Dust must stay out of a greased roller bearing whose outer ring turns at up to 170 rpm round a fixed neck of 29.4 mm diameter. The seal sits in the outer ring's 31.2 mm bore, against a floor that serves as datum, and is carried by a steel ring of 31.28 x 30.6 mm that lies from 1.0 to 2.2 mm in front of the floor, with a taper of 0.15 x 0.3 mm on its rear outer edge. It is pressed in from the front, where a fixed flange starts at 2.3 mm; 3,000 seals are wanted each year.

At 170 rpm the neck slides at only 0.26 m/s, which greased NBR stands well. The rubber is compression-moulded onto the primed steel ring, which keeps it from shrinking in diameter and from rolling in its seat.

The body is 1 mm deep and rests on the floor. Its bore of 29.8 mm clears the neck by 0.2 mm as moulded, so only the lip rubs. The lip is 29.1 mm across when free and bends by 0.15 mm on the neck, and a little more as the steel ring closes in its bore.

It leans forward to 1.6 mm, short of the fixed flange, and so trails as the seal is pushed in and does not fold under. Its end is 0.3 mm wide. The rubber also fills the steel ring's taper, which adds bonded area and seals against the bore.

The model, in CadQuery:

```python
"""Lip seal. As moulded, so its body and lip stand into the rings that they press on; the lip trails as it is pushed in."""

import cadquery as cq

EDGE = 0.15
LEAD_IN = 0.3
SEAL_SEAT_D = 31.2  # H8
SEAL_W = 1.6
SEAL_BORE, SEAL_BODY_W, SEAL_LIP = 29.8, 1, 0.3  # the body is vulcanised to a steel case, and can't roll or turn
SEAL_GRIP = 0.15  # the lip bends by this, and by what the case closes in its seat
CASE_PRESS = 0.08  # as for metal-cased seals to ISO 6194
CASE_D = SEAL_SEAT_D + CASE_PRESS
CASE_BORE = 30.6
NECK_D = 29.4
LIP_D = NECK_D - 2 * SEAL_GRIP


def turned(*corners):
    """A turned piece, from the corners (diameter, z) of half its section."""
    return (
        cq.Workplane("XZ")
        .polyline([(d / 2, z) for d, z in corners])
        .close()
        .revolve(360, (0, 0), (0, 1))
    )


seal = turned(
    (SEAL_BORE, 0), (CASE_D - 2 * EDGE, 0), (CASE_D, EDGE),
    (CASE_D, SEAL_BODY_W + LEAD_IN), (CASE_D - 2 * EDGE, SEAL_BODY_W),
    (CASE_BORE, SEAL_BODY_W), (CASE_BORE, SEAL_BODY_W + EDGE),
    (LIP_D + 2 * SEAL_LIP, SEAL_W), (LIP_D, SEAL_W), (SEAL_BORE, SEAL_BODY_W))

result = seal
```
